A nut on an M55 × 1.5 hub thread sets the torque of an overload clutch. This washer lies under the nut and, with one locking screw, ties it to the hub.

- The hub has two opposite lengthwise grooves, 8 mm wide, with flat floors 24.25 mm from the axis. The washer slides along them and must not turn.
- The nut, 87 mm across, has four M6 holes, 90° apart on a 73 mm circle. The screw goes into any one of them and its tip reaches 3.4 mm below the nut.
- Wherever the nut stands, at least one hole must be usable, and the nut must then be held within 10°.
- A 64 mm spacer presses from below with up to 2,700 N.
- Holds against 60 Nm on the nut.
- Outside diameter up to 90 mm. 1,500 a year.

The trick is in the count of slots. Fifteen slots stand 24° apart, and the nut's holes 90° apart, so some hole meets a slot centre every 6°. Each slot is also 6° longer than the screw needs (3.8 mm between its end centres, 6.6 mm wide), so one hole is always open. With the play at screw and tabs, the nut is held within about 8°.

It is a flat part with many cut-outs, so it is laser-cut from 2 mm C45 and tumbled. The screw's tip passes right through that thickness, and 4.8 mm webs remain between slots.

Two inward tabs, 7.6 mm wide, run in the grooves with 0.2 mm play a side and at the floor. At 60 Nm they carry about 1,180 N each on average, but the single screw also pushes the washer sideways with 60 / 0.0365 = 1,640 N. When the screw stands beside a tab, that tab carries 1,180 + 820 = 2,000 N on some 2 × 1.8 mm of groove wall below the thread, or about 560 MPa. Untreated C45 yields at about 340 MPa, so as specified the tab's flank is crushed and the washer does not safely hold 60 Nm. It must be hardened and tempered to 35 to 40 HRC after cutting, before tumbling; it then yields above 800 MPa.

The part in CadQuery (millimetres):

```python
"""Lock washer."""

import math
import cadquery as cq

WASHER_T = 2
WASHER_BORE, WASHER_SLOTS, WASHER_SLOT_W, TAB_PLAY = 55.5, 15, 6.6, 0.2
NUT_D = 87
SLOTS = 4
LOCK_CIRCLE = 73
LOCK_ANGLE = 180 / SLOTS
WASHER_SLOT_L = math.pi * LOCK_CIRCLE / (SLOTS * WASHER_SLOTS)  # centre to centre: 6 degrees, or 1.6 Nm
KEY_ANGLE = 35
GROOVE_W, GROOVE_FLOOR = 8, 24.25  # for the lock washer's tabs

washer = (
    cq.Workplane("XY")
    .circle(NUT_D / 2)
    .circle(WASHER_BORE / 2)
    .extrude(WASHER_T)
    .polarArray(GROOVE_FLOOR + TAB_PLAY + GROOVE_W / 4, 90, 360, 2)
    .rect(GROOVE_W / 2, GROOVE_W - 2 * TAB_PLAY)
    .extrude(WASHER_T)
    .polarArray(LOCK_CIRCLE / 2, LOCK_ANGLE - KEY_ANGLE, 360, WASHER_SLOTS)
    .slot2D(WASHER_SLOT_L + WASHER_SLOT_W, WASHER_SLOT_W, 90)
    .cutBlind(WASHER_T)
)

result = washer
```
